- The part that stops ratchet pliers from opening before the stroke is complete, and from closing again before they have opened fully.
- Datum: its pivot, a 4 mm shoulder between handle plates 5.2 mm apart, with a 0.8 mm washer on each side.
- The toothed link turns about (−4.3, −24.5). Tooth crests are at 17.5 mm radius and roots at 16.7 mm, pitch 1.9 mm. Clear notches lie beyond both ends of the row.
- It must trail over the teeth in either direction, reverse only beyond the ends, and hold if the hand lets go.
- A centring spring of 0.5 mm wire pulls toward (1.1, 25.3).
- The user must be able to push it clear from the side facing the fixed handle (+x).
- Holding load 1.6 kN. Greased, some dust.
- 50,000 a year.

To work both ways, the pawl has a square tip with a working corner on each side. The tip reaches 9.2 mm from the pivot, while the tooth crests begin 7.4 mm away. It therefore cannot stand straight among the teeth; it tilts and trails, then swings over only in the end notches.

The washers leave 3.6 mm, so I use 3 mm C45. It is blanked, its pivot reamed and its tip broached, then hardened to 50 HRC. The tip is 2.2 mm wide, so 1.6 kN gives 1600/(2.2 × 3), about 240 MPa.

The spring hooks into a 2 mm eye 7.5 mm from the pivot, almost opposite the tip, and pulls the tip back into line with the link's centre. A rounded tail reaches out toward the fixed handle, 17.4 mm from the pivot, for the user to push.

CAD program (OpenSCAD, mm):

```openscad
// Pawl.

$fn = 96;

PLAY = 0.1;
C = [49.7, 26.5];
P = [54, 51];
MOVING_GRIP = [61.2, 55.8];
MOVING_GRIP_ANGLE = 86;
SHOULDER_D = 4;
TANG_RIVET_X = 20;
TANG_RIVET_Y = 7.5;
PAWL_ANCHOR = MOVING_GRIP + polar(TANG_RIVET_X, MOVING_GRIP_ANGLE) + polar(TANG_RIVET_Y, MOVING_GRIP_ANGLE + 90);
PAWL_T = 3;
TAIL = [11.7, 10.5];
TAIL_R = 1.7;
PAWL_HUB_R = 5.7;
PAWL_BORE = SHOULDER_D + PLAY;
PAWL_REACH = 9.2;
PAWL_TIP_W = 2.2;
PAWL_TIP_R = 0.2; // the tip is square, with a corner for each way
PAWL_TIP = [
    [[7, PAWL_TIP_W / 2 + 1.5], -1.5],
    [[PAWL_REACH - PAWL_TIP_R, PAWL_TIP_W / 2 - PAWL_TIP_R], PAWL_TIP_R]
];
PAWL_EYE = polar(7.5, heading(PAWL_ANCHOR - P));
PAWL_EYE_D = 2;
PAWL = [
    [[0, 0], PAWL_HUB_R],
    each on(-1, PAWL_TIP),
    each on(1, PAWL_TIP),
    [[0, 0], PAWL_HUB_R],
    [TAIL, TAIL_R],
    [[4.8, 9], -1.9],
    [PAWL_EYE, 2.5]
];

function polar(radius, angle) = radius * [cos(angle), sin(angle)];

function heading(v) = atan2(v.y, v.x);

function positive(angle) = angle - 360 * floor(angle / 360);

// The outward heading of the straight edge that joins two arcs [centre, radius], taken anticlockwise; a negative radius is hollow.
function tangent(a, b) = heading(b[0] - a[0]) - acos((a[1] - b[1]) / norm(b[0] - a[0]));

// The points of an arc between the outward headings of the edges before and after it.
function arc_points(arc, from, to) =
    let (
        sweep = arc[1] > 0 ? positive(to - from) : -positive(from - to),
        steps = max(1, ceil($fn * abs(sweep) / 360))
    )
    [for (i = [0 : steps]) arc[0] + polar(arc[1], from + sweep * i / steps)];

// Arcs laid out along the pawl's nose, on its left (1) or right (-1) side, in anticlockwise order.
function on(side, arcs) =
    let (angle = heading(C - P), last = len(arcs) - 1)
    [for (i = [0 : last])
        let (arc = arcs[side < 0 ? i : last - i])
        [polar(arc[0].x, angle) + polar(side * arc[0].y, angle + 90), arc[1]]];

// The closed outline of these arcs and their tangents.
module contour(arcs) {
    n = len(arcs);
    edges = [for (i = [0 : n - 1]) tangent(arcs[i], arcs[(i + 1) % n])];
    polygon([for (i = [0 : n - 1]) each arc_points(arcs[i], edges[(i + n - 1) % n], edges[i])]);
}

linear_extrude(PAWL_T)
    difference() {
        contour(PAWL);
        circle(d = PAWL_BORE);
        translate(PAWL_EYE) circle(d = PAWL_EYE_D);
    }
```
